- Base of a table stand for a 2.2 kg satellite, 340 mm tall, whose feet stand 40 mm above the table.
- Datum: the satellite's vertical axis, at table height.
- Four leg pads, 6.35 mm thick, lie on its top at 45°, 135°, 225° and 315°. Each is held by two M4 × 16 screws, 118 mm out from the axis and 13.5 mm to each side of the pad's centreline.
- Hands and cables must reach the satellite from below, through the middle.
- The stand must not tip when it is leaned by 20°. The centre of mass is about 210 mm above the table.
- Keep the top under 25 mm. Indoor use; one a year.

Tipping sets the outer size. An octagon 246 mm across flats puts the nearest edge 123 mm from the axis, and atan(123 / 210) = 30°, past the 20° asked for.

An octagon also gives each pad a straight side, square to its leg, and the centre stays open. The ring is laser cut in one piece from 12.7 mm 5052 plate, so it has no joints to pull it out of flat.

That thickness suits the screws: a 16 mm screw through a 6.35 mm pad leaves 9.65 mm in the ring, about 14 threads of M4, and ends 3 mm above the table. The eight holes are drilled and tapped after cutting.

The band is 10 mm wide, which leaves 3 mm of metal on each side of an M4 thread. Its corners are rounded to 4 mm for the hands that carry it.

CAD program (FreeCAD, mm):

```python
"""Stand ring."""

import math

import FreeCAD as App
import Part
from FreeCAD import Vector

RING_OUT, RING_W, RING_T = 123, 10, 12.7
PAD_SCREW = 13.5


def ring_taps():
    return [
        App.Rotation(Vector(0, 0, 1), 45 + 90 * k).multVec(Vector(RING_OUT - RING_W / 2, y, 0))
        for k in range(4)
        for y in (-PAD_SCREW, PAD_SCREW)
    ]


def octagon(flat):
    radius = flat / math.cos(math.pi / 8)
    angles = [math.radians(22.5 + 45 * k) for k in range(8)]
    points = [Vector(radius * math.cos(a), radius * math.sin(a), 0) for a in angles]
    return Part.Face(Part.makePolygon(points + points[:1]))


outline = octagon(RING_OUT).cut(octagon(RING_OUT - RING_W)).Faces[0]
part = outline.extrude(Vector(0, 0, RING_T))
corners = [e for e in part.Edges if e.BoundBox.ZLength > RING_T / 2]
part = part.makeFillet(4, corners)
part = part.cut([Part.makeCylinder(2, RING_T, p) for p in ring_taps()])  # M4

result = part
Part.show(result)
```
